A turning steel plate with one window opens the soil outlets of a sorting pipe in turn. Design the seal between this plate and the fixed outlet face behind it.

All positions are from the plate's axis, y toward the outlets' lower side. The fixed face consists of a ring, 103 inside and 110 outside; two bars across it, 5 wide, centred at y 16.5 and −13; and a land 41 wide between them, from y −14.75 to 14.75. The outlets are the openings left over, and must stay fully open. The plate runs parallel to this face, 3.5 mm from it. Its drive hub is 17 mm across and turns through the middle of the land, which is open there for the motor: a slot with round ends, 37 wide and 23 high, with the motor's flange 2 mm down in it.

Dry soil, from dust to grains 5.5 mm across, lies against the seal and mustn't pass from one outlet to another, or into the drive. The motor has 1 N m in all. The seal stays on the fixed face. One per rover.

Grit would cut a rubber lip and jam a hard seal, while felt lets grains sink in and still closes. The motor's 1 N m limits how hard it may press. Summed over the face, less the motor's slot, area times radius is about 97,000 mm³, so at a friction of 0.3 the pressure must stay below about 0.03 MPa.

Hence a soft wool felt, SAE F-13, 4 mm thick in a gap of 3.5: a squeeze of only 0.5 mm. The torque is still to be measured with soil in it.

The outline repeats the fixed face: ring, two bars and middle land, so every outlet keeps its full opening and has felt all round. The hole in the land is 17 mm, the size of the hub, so the felt wipes it and keeps dust from the drive. Round the hub the felt bridges the motor's slot, where nothing backs it and it presses only lightly on the plate. The full squeeze is on the rim round the slot, which narrows to (41 − 37) / 2 = 2 mm at each side: the weak spot, so look for dust behind it when the torque is measured.

It is cut by laser in one piece, since joints would leak, and glued to the fixed face.

The part in FreeCAD (millimetres):

```python
"""Gate felt. Soft wool felt, SAE F-13. Seals the outlets from each other, and wipes the gate's hub."""

import FreeCAD as App
import Part
from FreeCAD import Vector

PIPE_D = 110
FELT_T = 4
OUTLET_D = 103
OUTLET_BAR = 5
GATE_EAR = 14.5
GATE_HUB = 17
SCREEN_T = 1.5
SCREEN_GAP = 28
SCREENS_Y = [s * (SCREEN_GAP + SCREEN_T) / 2 for s in (1, -1)]  # the land's two edges, from which the bars are placed
NOSE_W = 2 * GATE_EAR + 12


def outlet_plate(thickness):
    """The ring, the two bars, and the land between them with the hub's hole."""
    bore = Part.makeCylinder(OUTLET_D / 2, thickness)
    bore.rotate(Vector(0, 0, 0), Vector(0, 0, 1), 18)  # puts the bore's seam under the upper bar
    ring = Part.makeCylinder(PIPE_D / 2, thickness).cut(bore)
    bars = [
        Part.makeBox(
            OUTLET_D - 1,
            OUTLET_BAR,
            thickness,
            Vector(-(OUTLET_D - 1) / 2, y + (OUTLET_BAR - SCREEN_T) / 2 - OUTLET_BAR / 2, 0),
        )
        for y in SCREENS_Y
    ]
    land = Part.makeBox(
        NOSE_W,
        SCREEN_GAP + SCREEN_T,
        thickness,
        Vector(-NOSE_W / 2, -(SCREEN_GAP + SCREEN_T) / 2, 0),
    )
    plate = ring.multiFuse(bars + [land]).removeSplitter()
    return plate.cut(Part.makeCylinder(GATE_HUB / 2, thickness))


felt = outlet_plate(FELT_T)

result = felt
Part.show(result)
```
